Three identical cranks carry a shaker's tray round a 20 mm circle at up to 300 rpm. Heights are from the top of the lower bearing pair.

- Lower pair: bore 10 mm, 28 mm over both, inner rings 15.1 mm outside. Under it come a wave washer (0.8), a shim (0.5) and a 1 mm shaft circlip. The floor is at -33.
- A pulley (14 mm bore) or balance weight (14.3 mm bore) hangs from a face at +29. Its two M4 screws come from below, 11 mm from the axis, on a line square to the throw.
- Upper pair: 10 mm off the axis, bore 8 mm, from +36 to +50, inner rings 10.6 mm outside. An M5 screw and washer clamp it.
- The three throws agree within 0.02 mm.
- Worst load on one crank: 47 N sideways at +43, plus 1.6 N m of bending.
- 9,000 a year.

Both bearing seats and the throw must be accurate, so the shaft is turned from C45 bar in one piece. The post is turned in an offset fixture that gives every crank the same throw, and both seats are then ground. Reliefs at the shoulders let the wheel run out.

The 13.97 mm seat locates the pulley or weight, and its lower end is the stop for the inner ring below. The post's shoulder is 10 mm across and 1 mm high, so it touches only the inner ring. That shoulder reaches 15 mm from the main axis, which sets the head at 31 mm diameter. The head is 6 mm thick to hold the M4 threads.

The post is 13.6 mm long, 0.4 mm short of the bearing stack, so the washer clamps the rings and not the post.

The reliefs are the weakest sections. The post's, 7.6 mm across, sees (47 x 7 + 1,600) / 43.1 = 45 MPa, low for this steel.

CAD program (build123d, mm):

```python
"""Eccentric."""

from build123d import *

THROW = 10
SPAN = 28
WAVE_H, SHIM_T, CLIP_T = 0.8, 0.5, 1  # the wave washer holds the shaft down and preloads its bearings with 30 N
CLIP_L = SPAN + WAVE_H + SHIM_T + CLIP_T
JOURNAL_D, JOURNAL_L, GROOVE_D, GROOVE_W = 9.99, 31.6, 9.6, 1.1  # g5, a slip fit; DIN 471
SEAT_D, SEAT_L, HEAD_D, HEAD_H, HEAD_SCREW_R = 13.97, 29, 31, 6, 11
POST_D, POST_L, POST_RELIEF_D, POST_SHOULDER_D, POST_SHOULDER_H, POST_TAP = 7.99, 13.6, 7.6, 10, 1, 8  # g5
HEAD_SCREWS = [(0, -HEAD_SCREW_R), (0, HEAD_SCREW_R)]
UP = (Align.CENTER, Align.CENTER, Align.MIN)


def turned(*points):
    """A solid of revolution about z, from (radius, z) corners."""
    with BuildPart() as body:
        with BuildSketch(Plane.XZ):
            Polygon(*points, align=None)
        revolve(axis=Axis.Z)
    return body.part


def ring(outer, bore, height):
    return turned((bore / 2, 0), (outer / 2, 0), (outer / 2, height), (bore / 2, height))


def blind_tap(d, pitch, depth):
    """A tapped hole below z = 0, with its tap drill three pitches deeper."""
    core, floor = (d - pitch) / 2, -depth - 3 * pitch
    return turned((0, 0), (0, floor - 0.6 * core), (core, floor), (core, -depth), (d / 2, -depth), (d / 2, 0))


journal, seat, head, top = JOURNAL_D / 2, SEAT_D / 2, HEAD_D / 2, SEAT_L + HEAD_H
post, tip = POST_D / 2, POST_SHOULDER_H + POST_L
with BuildPart() as eccentric:
    add(turned((0, -JOURNAL_L), (journal - 0.5, -JOURNAL_L), (journal, 0.5 - JOURNAL_L), (journal, 0), (seat, 0), (seat, SEAT_L), (head, SEAT_L), (head, top), (0, top)))
    with Locations((0, 0, -CLIP_L), (0, 0, -GROOVE_W)):  # circlip groove and grinding relief
        add(ring(SEAT_D, GROOVE_D, GROOVE_W), mode=Mode.SUBTRACT)
    with Locations((THROW, 0, top)):
        add(turned((0, 0), (POST_SHOULDER_D / 2, 0), (POST_SHOULDER_D / 2, POST_SHOULDER_H), (post, POST_SHOULDER_H),
                   (post, tip - 0.4), (post - 0.4, tip), (0, tip)))
    with Locations((THROW, 0, top + POST_SHOULDER_H)):  # grinding relief
        add(ring(POST_SHOULDER_D, POST_RELIEF_D, GROOVE_W), mode=Mode.SUBTRACT)
    with Locations((THROW, 0, top + tip)):
        add(blind_tap(5, 0.8, POST_TAP), mode=Mode.SUBTRACT)
    with Locations(*[(x, y, SEAT_L) for x, y in HEAD_SCREWS]):
        Cylinder(2, HEAD_H, align=UP, mode=Mode.SUBTRACT)

result = eccentric.part
```
